Inside the foot of an insulating drive rod sits a steel cup with a strong compression spring. A plunger pushes up against that spring. Your part closes the cup's mouth, guides the plunger and keeps the spring preloaded.

All heights run upward from the mouth. The cup has an M42 x 1.5 thread for 7.5 mm, then a plain 40.4 mm bore up to a step at 10 mm, where it narrows to 38 mm. The plunger's shank is 15.92 mm in diameter; its collar, 37.9 mm across, must rest 10 mm above the mouth. Spanner flats on the shank begin 2.5 mm below the mouth and must stay within reach.

The collar presses down with 1,770 N, as the spring is held 9.7 mm short of its free length. In each operation the plunger slides 3.7 mm, and on opening its collar pulls the rod down through your part. Expect 10,000 operations, indoors, with little grease. We need 6,000 a year.

A steel plunger slides here thousands of times with little grease, so the gland is brass C360, which also turns and threads quickly on the bar.

It is a ring 10 mm high that screws home against the cup's step. That sets the collar's rest without any adjustment, and the lower face ends flush with the mouth, clear of the spanner flats at rest. When the plunger slides up its 3.7 mm, they enter the bore by 1.2 mm, and the round sides between them still guide it. The M42 x 1.5 thread has about 5.5 mm of full profile; 1,770 N shear the brass, which fills three quarters of the pitch there, with only about 3.4 MPa, which leaves a wide reserve for the jerk on opening. Above the thread a plain 40 mm nose enters the cup's bore.

The thread alone can't be trusted to stay tight. Friction holds so fine a pitch under the spring's steady push, but each closing lifts the collar off the gland and each opening jerks it back, which can work the gland off the step; a plunger turned by its flats can also drag it round. So low-strength threadlocker goes on the clean thread before the gland is screwed home. It holds an M10 nut with about 6 N m, and this thread, with twelve times the area times radius, with some 70; the turned plunger drags with only about 5. The pin spanner can still break it loose, with 2.6 kN on each pin. Medium threadlocker would take some 11 kN, too much for 4 mm pins in brass.

Nor is the thread long enough to let the spring down. It parts after about 7 mm, while the spring is still pressed 2.7 mm and pushes with some 500 N. A press therefore holds the plunger in until the thread has caught, and again whenever the gland is unscrewed.

The 16 mm bore guides the shank with 0.08 mm of play over almost the whole height. Two blind 4 mm holes, 28 mm apart in the lower face, take a pin spanner. They lie midway between bore and rim, with 4 mm of metal on either side.

The part in build123d (millimetres):

```python
"""Rod gland."""

import math
from functools import cache
from build123d import *

DRILL_POINT = 140
GLAND_D = 42
GLAND_CORE = 40.4
GLAND_T = 10
GLAND_THREAD = 7.5  # fitted with low-strength threadlocker, and with the plunger held in a press: it parts with 500 N left in the spring
SPANNER_HOLE = 4
PLUNGER_D = 16


def half_section(*points):
    """(radius, height) points of a turned piece."""
    with BuildSketch(Plane.XZ) as sketch:
        Polygon(*points, align=None)
    return sketch.sketch


def point_length(d, angle=DRILL_POINT):
    return d / 2 / math.tan(math.radians(angle / 2))


def blind_hole(d, depth):
    """The room that a drill leaves under z = 0."""
    with BuildPart() as hole:
        revolve(half_section((0, 0), (d / 2, 0), (d / 2, -depth), (0, -depth - point_length(d))), Axis.Z)
    return hole.part


@cache
def make_rod_gland():
    """Screwed home against the cup's step with a pin spanner, it keeps the contact spring pressed."""
    bore, r, nose = PLUNGER_D / 2, GLAND_D / 2, GLAND_CORE / 2 - 0.2
    with BuildPart() as gland:
        revolve(half_section((bore, 0), (nose, 0), (r, 1), (r, GLAND_THREAD - 1), (nose, GLAND_THREAD), (nose, GLAND_T), (bore + 0.5, GLAND_T), (bore, GLAND_T - 0.5)), Axis.Z)
        with PolarLocations(14, 2):
            add(blind_hole(SPANNER_HOLE, 5), rotation=(180, 0, 0), mode=Mode.SUBTRACT)
    return gland.part


result = make_rod_gland()
```
